A toy animal runs by turning rigid hind legs on a common axle, so that its rump rises and falls. This is the leg on the right. Distances outward are in mm from the toy's middle plane.

- Drive dog: 6.4 diameter with flats 5.3 apart, from a shoulder at 12.5 to its tip at 24. Barbs, 7.3 over both, catch at 21.4. With the foot down, the flats face 45 degrees below the horizontal, toward the tail.
- Housing: a boss to 18.5 with a recess of 10 diameter, floor at 12.1; other parts reach 21.6.
- Outer limit: 40.
- Axle height over the floor: never under 18 or over 50, and it must change by at least 20 in each turn.
- Load: 1.25 N of weight; the drive stalls at 58 mN m and slips near 125.
- It should look like a robot's sprung leg, yet be one piece that clips on by hand.
- 100,000 a year.

A ring set off its centre rolls smoothly and lifts at the same time. Its radius is 27.4 mm and its centre lies 18.3 mm from the axle. Lifting asks 1.25 x 18.3 = 23 mN m, well under the stall.

On its near side the ring would let the axle sink to about 9 mm. A fan of 19.3 mm radius with seven ribs takes over there. With the foot, the axle's height runs from 19.3 to about 46 mm.

The leg is moulded in ABS, hollow from the inner side, with 1.3 mm walls. Tread, knee, ankle and the mock spring on its strut all draw outward.

The ring's inner face lies at 24 mm, clear of the housing. A hub tube reaches in from there to the dog's shoulder. Its hole follows the dog's flats with 0.12 mm of play. From outside, a counterbore gives the barbs a ledge to catch on and leaves them room to spring open.

CAD program (build123d, mm):

```python
"""Right hind leg.

The origin is on the axle in the ring's inner face, 24 mm from the toy's middle plane. X points to the tail, Y up and -Z outward.
It is drawn as a left leg, with +Z outward, and mirrored at the end.
"""

from functools import cache
from math import acos, atan2, cos, degrees, dist, radians, sin, tan
from build123d import *

THIN_WALL = 1.3  # the leg's walls
RIB = 1.0  # at its free edge
DRAFT = 1.0
RIB_DRAFT = 0.6
LEAD = 0.3  # lead-in chamfers
PLAY = 0.12  # the least clearance between two mouldings that slide together
TRUNK_HALF = 12.5
BOSS_OUT = 18.5
DOG_D = 6.4
DOG_FLATS = 5.3
DOG_BARB = 7.3
DOG_CATCH = 21.4
HIND_BACK = 24
RING_OFFSET, RING_ANGLE, RING_R, RING_IN, TREAD, TREAD_EDGE = 18.3, -45, 27.4, 23, 9, 0.7
FAN_R, FAN_RIM, FAN_RIBS, FAN_PITCH, FAN_RIB, FAN_RIB_H = 19.3, 1.5, 7, 20, 1.4, 8.3
HUB_R, HUB_H, HUB_TUBE, HUB_BORE, HUB_NOSE, HUB_RIB_LOW = 9.3, 12, 11.3, 8.4, 9.4, 3
KNEE_R, KNEE_H, ANKLE, ANKLE_R, ANKLE_H, DISC_EDGE = 6.2, 11, (6.5, -37.1), 5.2, 10.2, 0.8
HAUNCH_W, HAUNCH_H, SHANK_R, SHANK_H, SHANK_EDGE = 8.5, 7.2, (4.5, 2.6), 7.8, 2.2
STRUT_ANGLE, STRUT_W, STRUT_H, COLLAR_W, COLLAR_H, COLLAR_ENDS = 12, 7.7, 6.3, 10.6, 7.8, (9.2, 19)
COIL_AT, COIL_PITCH, COILS, COIL_SKEW, COIL_D = 11.5, 3.1, 3, 8, 1.8
SOLE, TOE_X, TOE_R, FOOT_H, FOOT_EDGE = -45.3, -5.8, 2.3, 6.5, 1.5
FOOT = [(TOE_X, SOLE + TOE_R, TOE_R), (7, SOLE + 4.7, 4.7), (7, -38.5, 3.5), (2, -39.3, 3), (-4.6, -41.8, 3.5)]


def polar(radius, angle, centre=(0, 0)):
    return centre[0] + radius * cos(radians(angle)), centre[1] + radius * sin(radians(angle))


def bearing(a, b):
    return degrees(atan2(b[1] - a[1], b[0] - a[0]))


def slope(angle):
    return tan(radians(angle))


def corner(a, to_a, b, to_b):
    """The point that lies to_a from a and to_b from b, on the left of the way from a to b."""
    d = dist(a, b)
    return polar(to_a, bearing(a, b) + degrees(acos((to_a**2 + d**2 - to_b**2) / (2 * to_a * d))), a)


RING_AT = polar(RING_OFFSET, RING_ANGLE)


def outline(circles, inset=0):
    """The face inside a belt laid round the circles."""
    circles = [(x, y, r - inset) for x, y, r in circles]
    if len(circles) == 1:
        return Face(Wire.make_circle(circles[0][2], Plane((*circles[0][:2], 0))))
    pairs = list(zip(circles, circles[1:] + circles[:1]))
    normals = [bearing(a, b) - degrees(acos((a[2] - b[2]) / dist(a[:2], b[:2]))) for a, b in pairs]
    edges = []
    for (a, b), before, after in zip(pairs, normals[-1:] + normals, normals):
        turn = (after - before) % 360 - (360 if a[2] < 0 else 0)
        edges.append(Edge.make_three_point_arc(*(polar(a[2], before + turn * t, a) for t in (0, 0.5, 1))))
        edges.append(Edge.make_line(polar(a[2], after, a), polar(b[2], after, b)))
    return Face(Wire(edges))


def oblong(x0, x1, y0, y1, r=0.3):
    return [(x0 + r, y0 + r, r), (x1 - r, y0 + r, r), (x1 - r, y1 - r, r), (x0 + r, y1 - r, r)]


def pad(circles, base, tip, edge=0, inset=0, draft=DRAFT):
    """An outline drawn from base to tip with draft, its tip rounded by edge; with inset, the room inside such a wall."""
    way = 1 if tip > base else -1
    tip -= way * max(inset, 0)
    with BuildPart() as solid:
        add(Solid.make_loft([Pos(0, 0, z) * outline(circles, inset + abs(z - base) * slope(draft)).outer_wire() for z in (base, tip)], ruled=True))
        if edge - inset > 0.1:
            fillet(solid.faces().sort_by(Axis.Z)[-1 if way > 0 else 0].edges(), edge - inset)
    return solid.part


def post(at, d, base, tip, edge=0, draft=DRAFT):
    return pad([(*at[:2], d / 2)], base, tip, edge, draft=draft)


def rib(a, b, thickness, root, tip):
    """A rib from a to b, of that thickness at its free edge."""
    r = thickness / 2 + abs(tip - root) * slope(RIB_DRAFT)
    return pad([(*a, r), (*b, r)], root, tip, draft=RIB_DRAFT)


def arch(width, base, top, r):
    """A drafted section with its two upper corners rounded."""
    lean = (top - base) * slope(DRAFT)
    with BuildSketch() as section:
        Polygon((-width / 2, base), (width / 2, base), (width / 2 - lean, top), (lean - width / 2, top), align=None)
        fillet(section.vertices().group_by(Axis.Y)[-1], r)
    return section.sketch


def barrel(at, angle, start, end, width, top, r, inset=0, edge=0):
    """A round-backed bar on z = 0, from start to end along a line through at; both ends have draft."""
    section = arch(width - 2 * inset, 0, top - inset, r - inset)
    with BuildPart() as solid:
        extrude(Plane.YZ.offset(start - 1) * section, end - start + 2, dir=(1, 0, 0))
        add(pad(oblong(start + inset, end - inset, -width, width), 0, top + 1), mode=Mode.INTERSECT)
        if edge and not inset:
            ends = solid.faces().sort_by(Axis.X)
            fillet([e for end_face in (ends[0], ends[-1]) for e in end_face.edges() if e.center().Z > 0.1], edge)
    return Pos(*at) * Rot(0, 0, angle) * solid.part


def hoop(a, b, base, top, r, d):
    """A half-round bead of diameter d over a round-backed bar that is as wide as a to b."""
    sunk, lean = 0.15, (top - base) * slope(2)
    half = dist(a, b) / 2 - sunk
    with BuildPart() as solid:
        with BuildLine(Plane.XZ) as path:
            FilletPolyline((-half, base - 0.5), (lean - half, top - sunk), (half - lean, top - sunk), (half, base - 0.5), radius=r - sunk - lean)
        with BuildSketch(Plane(path.wire() @ 0, z_dir=path.wire() % 0)):
            Circle(d / 2)
        sweep(path=path.wire())
        split(bisect_by=Plane.XY.offset(base))
    return Pos((a[0] + b[0]) / 2, (a[1] + b[1]) / 2) * Rot(0, 0, bearing(a, b)) * solid.part


def annulus(at, outer, inner, base, tip, edge=0, inset=0):
    with BuildPart() as ring:
        add(pad([(*at, outer - inset)], base, tip - inset))
        add(pad([(*at, inner + inset + (tip - inset - base) * slope(DRAFT))], tip - inset, base), mode=Mode.SUBTRACT)
        if edge - inset > 0.1:
            fillet(ring.faces().sort_by(Axis.Z)[-1].edges(), edge - inset)
    return ring.part


def hind_limbs(inset=0):
    """Ring, discs, bars and foot; with inset, the room inside them."""
    return [annulus(RING_AT, RING_R, RING_IN, 0, TREAD, TREAD_EDGE, inset),
            *[pad([(*at, r)], 0, high, DISC_EDGE, inset) for at, r, high in (((0, 0), HUB_R, HUB_H), (RING_AT, KNEE_R, KNEE_H), (ANKLE, ANKLE_R, ANKLE_H))],
            barrel((0, 0), RING_ANGLE, 0, RING_OFFSET, HAUNCH_W, HAUNCH_H, 3, inset),
            pad([(*RING_AT, SHANK_R[0]), (*ANKLE, SHANK_R[1])], 0, SHANK_H, SHANK_EDGE, inset),
            barrel(RING_AT, STRUT_ANGLE, 0, RING_IN + 0.8, STRUT_W, STRUT_H, STRUT_W / 2 - 0.4, inset),
            pad(FOOT, 0, FOOT_H, FOOT_EDGE, inset)]


def fan():
    """The sector about the axle that carries the rump while the ring is up: a rim and radial ribs."""
    grow, tip_r = TREAD * slope(DRAFT), 0.7
    inside, outside = FAN_R - FAN_RIM + grow, RING_R - 2 * grow
    tips = corner((0, 0), inside - tip_r, RING_AT, outside + tip_r), corner(RING_AT, outside + tip_r, (0, 0), inside - tip_r)
    window = [(*tips[0], tip_r), (0, 0, inside - 0.01), (*tips[1], tip_r), (*RING_AT, 0.01 - outside)]
    with BuildPart() as sector:
        add(pad([(0, 0, FAN_R)], 0, TREAD - 0.05, 0.5))
        add([pad(window, TREAD, 0), post(RING_AT, 2 * RING_R - 2, 0, TREAD, draft=0)], mode=Mode.SUBTRACT)
        for k in range(FAN_RIBS):
            angle = RING_ANGLE + 180 + (k - (FAN_RIBS - 1) / 2) * FAN_PITCH
            add(rib(polar(HUB_R, angle), polar(FAN_R - 1.2, angle), FAN_RIB - 0.2, 0, FAN_RIB_H))
        add(post(RING_AT, 2 * RING_R - 2, 0, TREAD, draft=0), mode=Mode.SUBTRACT)
    return sector.part


@cache
def make_left_hind_leg():
    step, end, catch = BOSS_OUT + 0.7 - HIND_BACK, TRUNK_HALF + 0.02 - HIND_BACK, DOG_CATCH - 0.05 - HIND_BACK
    with BuildPart() as leg:
        add(hind_limbs())
        add(fan())
        # Mock spring on the strut: two collars and the coils between them
        for start, stop in ((0, COLLAR_ENDS[0]), (COLLAR_ENDS[1], RING_IN + 0.6)):
            add(barrel(RING_AT, STRUT_ANGLE, start, stop, COLLAR_W, COLLAR_H, COLLAR_W / 2 - 0.6, edge=0.4))
        for k in range(COILS):
            at = polar(COIL_AT + k * COIL_PITCH, STRUT_ANGLE, RING_AT)
            ends = [polar(way * STRUT_W / 2, STRUT_ANGLE + 90 - COIL_SKEW, at) for way in (-1, 1)]
            add(hoop(*ends, 0, STRUT_H, STRUT_W / 2 - 0.4, COIL_D))
        add(hind_limbs(THIN_WALL), mode=Mode.SUBTRACT)
        # Hub tube, ribbed to the disc round it, with the keyed hole and the counterbore for the dog's barbs
        add(rib(*[polar(way * (HUB_R - THIN_WALL), RING_ANGLE) for way in (-1, 1)], RIB - 0.1, HUB_H - 1, HUB_RIB_LOW))
        add([post((0, 0), HUB_TUBE + 0.3, HUB_H - 1, step, draft=RIB_DRAFT), post((0, 0), HUB_NOSE, step, end, 0.4, RIB_DRAFT)])
        add(post((0, 0), HUB_BORE + 0.1, HUB_H, catch, draft=RIB_DRAFT), mode=Mode.SUBTRACT)
        with BuildSketch(Plane.XY.offset(end)):
            grow = (catch - end) * slope(RIB_DRAFT)
            Circle((DOG_D + PLAY) / 2 + grow)
            Rectangle(DOG_FLATS + PLAY + 2 * grow, DOG_BARB, rotation=RING_ANGLE, mode=Mode.INTERSECT)
        extrude(amount=catch - end + 0.1, taper=RIB_DRAFT, mode=Mode.SUBTRACT)
        chamfer(leg.faces().sort_by(Axis.Z)[0].inner_wires()[0].edges(), LEAD)
        fillet(leg.faces().sort_by(Axis.Z)[-1].inner_wires()[0].edges(), 0.4)
    return leg.part


half = make_left_hind_leg()

with BuildPart() as other:
    add(half)
    mirror(about=Plane.XY, mode=Mode.REPLACE)

result = other.part
```
